- The lift table of a laboratory plate sealer is guided by two of these rods alone; its lead nut floats. 3,000 rods a year.
- Foot: stands on the yoke, 2 mm sheet with a 4.5 mm hole on the rod's axis.
- Head: carries the table, 7 mm thick, also with a 4.5 mm hole on the axis.
- Between them the rod slides in a bronze bush, bore 10.00 mm and 19 mm long, hung under a 2 mm deck.
- At rest the yoke is 38 mm below the bush, which is the stroke, and the table must stay 1 mm above the deck.
- Load: 300 N along the axis, shared by the two rods.
- Spilled samples and washing water can run down the rod.

Length follows from what the rod must span: 38 stroke + 19 bush + 2 deck + 1 gap = 60 mm.

Strength does not set the diameter. At its end faces 150 N acts on about 47 mm², 3.2 MPa. Guidance matters more: 9.96 mm in a 10.00 mm bore leaves 0.04 mm of play, which over 19 mm of bush lets the rod's top wander about 0.1 mm each way when fully raised.

The rod is turned from 420 stainless, because that steel stands spills and can still be hardened. It is hardened to 52 HRC and ground, so that wear falls on the bronze bush.

Both ends have the same M4 thread, 11 mm deep in a 14 mm hole, so the rod cannot be fitted the wrong way up. An M4 x 10 through the yoke enters 8 mm, and an M4 x 16 countersunk through the table 9 mm. Chamfers of 0.5 mm lead the rod into its bush.

The part in build123d (millimetres):

```python
"""Guide rod."""

from build123d import *

ROD_D = 10
ROD_L = 60
ROD_THREAD = 11
ROD_CORE = 14
ROD_CHAMFER = 0.5
PLAY = 0.04
ON_FLOOR = (Align.CENTER, Align.CENTER, Align.MIN)

with BuildPart() as rod:
    Cylinder((ROD_D - PLAY) / 2, ROD_L, align=ON_FLOOR)
    chamfer(rod.edges().filter_by(GeomType.CIRCLE), ROD_CHAMFER)
    with Locations((0, 0, 0), (0, 0, ROD_L)):
        Hole(2, ROD_THREAD)
        Hole(1.65, ROD_CORE)

result = rod.part
```
